- One of two upright side plates that hold a micro camera in a quadcopter's nose.
- Coordinates in mm: x aft from the craft's centre, z up from the lower deck's upper face.
- The decks are 2.5 mm thick and 25 mm apart, held by posts. Their slots are 2.65 mm wide with a straight length of 6.5 mm and round ends: lower deck at x = -72, upper deck at x = -59.
- Camera: 19 mm wide between the plates, 19 x 19 mm seen from the side, M2 screw in the middle of each side. It must tilt from level to at least 40 degrees up.
- Beside the camera the upper deck's edge comes forward to x = -79.1, and in the plates' own planes to x = -80.5.
- A transmitter 8 mm high may lie on the lower deck behind x = -64.
- Load: 40 g at 5 g, shared by two plates; knocks from ahead.
- 4,000 a year.

The camera's half diagonal is 13.4 mm, so I put the pivot 14 mm above the lower deck, and the body can turn to 45 degrees. At that angle its upper corner stands above the top deck's underside. With the pivot at x = -82 the body's top passes the deck's edge by 0.3 mm.

The load is about 1 N a plate. Phenolic laminate of 2.5 mm fits the slots with 0.15 mm of play and is routed flat.

One 7 mm tab at the bottom and one at the top hold the plate without screws. Its shoulders are 24.85 mm apart, so the decks clamp on their posts and not on this plate. A cutter cannot leave a sharp inside corner, so a round relief beside each tab lets the shoulders seat.

The rounded nose reaches x = -93, 1.5 mm ahead of a level camera's face. Behind the nose's top, the corner with the 1.2 mm inside round lies at x = -81, which leaves 0.2 mm along x to the upper deck's edge. With the corner at x = -80.5 the round would overlap that edge by 0.13 mm at the deck's underside, and the deck could catch there before it seats on its posts. The outside round above it is 1.5 mm: at 2 mm, it and the nose's 10 mm round would need 10.2 mm of a top edge 10.0 mm long, at 1.5 mm they need 9.8 mm. The lower rear is cut away to leave the transmitter's room free.

The part in FreeCAD (millimetres):

```python
"""Camera plate. Lies flat: x as on the craft, y up from the bottom plate."""

import math

import FreeCAD as App
import Part
from FreeCAD import Vector

PLATE = 2.5
LONG_POST = 25
M2_HOLE = 2.2
CAMERA_AT = (-82, 14)  # pivot, its height over the bottom plate: a 19 x 19 body tilts from level to 45 degrees up
TAB, TAB_PLAY, TAB_LEAD, RELIEF_R = 7, 0.15, 0.5, 1.2
TAB_LOW_X, TAB_HIGH_X = -72, -59
CAMERA_BACK = [(-50, LONG_POST, 1), (-52, 15, 4), (-64, 11, 6), (-65, 0, 1)]
CAMERA_NOSE = [(-79, 0, 1.5), (-83, 5, 4), (-93.5, 10, 9), (-92, LONG_POST + 2, 10), (-82, LONG_POST + 2.5, 1.5), (-81, LONG_POST, 1.2)]  # the last round clears the upper deck's edge


def rounded(corners):
    """A face through corners (x, y, radius)."""
    points = [Vector(x, y, 0) for x, y, _ in corners]
    arcs, ends = [], []
    for i, (x, y, radius) in enumerate(corners):
        point = points[i]
        if not radius:
            arcs.append(None)
            ends.append((point, point))
            continue
        back = (points[i - 1] - point).normalize()
        ahead = (points[(i + 1) % len(points)] - point).normalize()
        half = back.getAngle(ahead) / 2
        inward = (back + ahead).normalize()
        start = point + back * (radius / math.tan(half))
        end = point + ahead * (radius / math.tan(half))
        middle = point + inward * (radius / math.sin(half) - radius)
        arcs.append(Part.Arc(start, middle, end).toShape())
        ends.append((start, end))
    edges = []
    for i, arc in enumerate(arcs):
        if arc:
            edges.append(arc)
        edges.append(Part.LineSegment(ends[i][1], ends[(i + 1) % len(ends)][0]).toShape())
    return Part.Face(Part.Wire(edges))


high, reach = LONG_POST - TAB_PLAY, PLATE - TAB_PLAY
edge = lambda corners: [(x, high if y == LONG_POST else y, r) for x, y, r in corners]
tab = lambda x, y, way: [(x - way * TAB / 2, y, 0), (x - way * TAB / 2, y + way * reach, TAB_LEAD), (x + way * TAB / 2, y + way * reach, TAB_LEAD), (x + way * TAB / 2, y, 0)]
plate = rounded(edge(CAMERA_NOSE) + tab(TAB_HIGH_X, high, 1) + edge(CAMERA_BACK) + tab(TAB_LOW_X, 0, -1)).extrude(Vector(0, 0, PLATE))
for x, y in ((TAB_LOW_X, 0), (TAB_HIGH_X, high)):
    for side in (-1, 1):
        # lets the shoulders seat beside the tabs
        plate = plate.cut(Part.makeCylinder(RELIEF_R, PLATE, Vector(x + side * (TAB / 2 + RELIEF_R), y, 0)))
plate = plate.cut(Part.makeCylinder(M2_HOLE / 2, PLATE, Vector(*CAMERA_AT, 0)))

result = plate
Part.show(result)
```
